- Service cover on the side of a robot's connection box. A technician opens it to reach a circuit board.
- Datum: centre of the opening, which is 240 x 84 mm.
- Six M6 nuts are fixed in the box's wall, at x = 0 and ±134, y = ±55. Their threads are open to the box's inside.
- A flat rubber gasket, 2 mm thick, lies between wall and cover and is squeezed by 20%.
- The wall has 362 x 154 mm of flat surface for it.
- Protection IP65, in a dusty packing hall. Bare hands hold the cover.
- No load but the gasket's pressure. 800 a year.

This cover needs to be flat, stiff enough between its screws, and cheap. A plain plate does that without a bend: DC01 sheet, 2.66 mm thick, laser-cut.

- At 296 x 132 mm it overlaps the opening by 28 mm at the ends and 24 mm along the sides. The gasket therefore has rubber on both sides of every screw. It doesn't close the screw holes themselves: water and dust could pass under a bare head and along the thread into the box, and the cover would miss IP65. So each screw gets a bonded sealing washer M6 under its head, 11 mm wide and 1 mm thick.
- The screws are at most 134 mm apart. The plate presses the gasket between them too, but only if that is soft closed-cell sponge rubber: squeezed by 20%, it pushes back with about 0.05 MPa, which is 1.2 N/mm on its width of 24 mm, and bows the plate by about 0.1 mm. Solid rubber pushes with about 1 MPa, which would bow the plate by 1.9 mm. The squeeze is only 0.4 mm, so the joint could leak midway between screws. The gasket's designer is therefore asked for sponge. At 20% it bears only about 150 N per screw; an M6 tightened to just 1 N m pulls with about 800 N and would crush it. So each screw also gets a stop between wall and cover: a plain M6 washer, 12 mm wide and 1.6 mm thick. The gasket's designer is asked for six 12 mm holes to take them; at least 5 mm of rubber is left outside each hole and 7 mm inside.
- Holes of 6.6 mm leave room for the nuts' scatter.
- The corners are rounded to 6 mm, and tumbling breaks all edges at once, since the plate is handled at every service. Then it is painted.

CAD program (CadQuery, mm):

```python
"""Hatch."""

import cadquery as cq

CLEARANCE = {3: 3.4, 4: 4.5, 5: 5.5, 6: 6.6, 8: 9, 10: 11, 12: 13.5, 14: 15.5, 16: 17.5, 24: 25}
BOX_T = 2.66
HATCH = (296, 132)
HATCH_SCREWS = (268, 110)

hatch = (
    cq.Workplane("XY")
    .box(*HATCH, BOX_T, centered=(True, True, False))
    .edges("|Z")
    .fillet(6)
    .faces(">Z")
    .workplane(origin=(0, 0, BOX_T))
    .rarray(HATCH_SCREWS[0] / 2, HATCH_SCREWS[1], 3, 2)
    .hole(CLEARANCE[6])  # each screw has a sealing washer under its head, and a plain one behind the plate as a stop
)

result = hatch
```
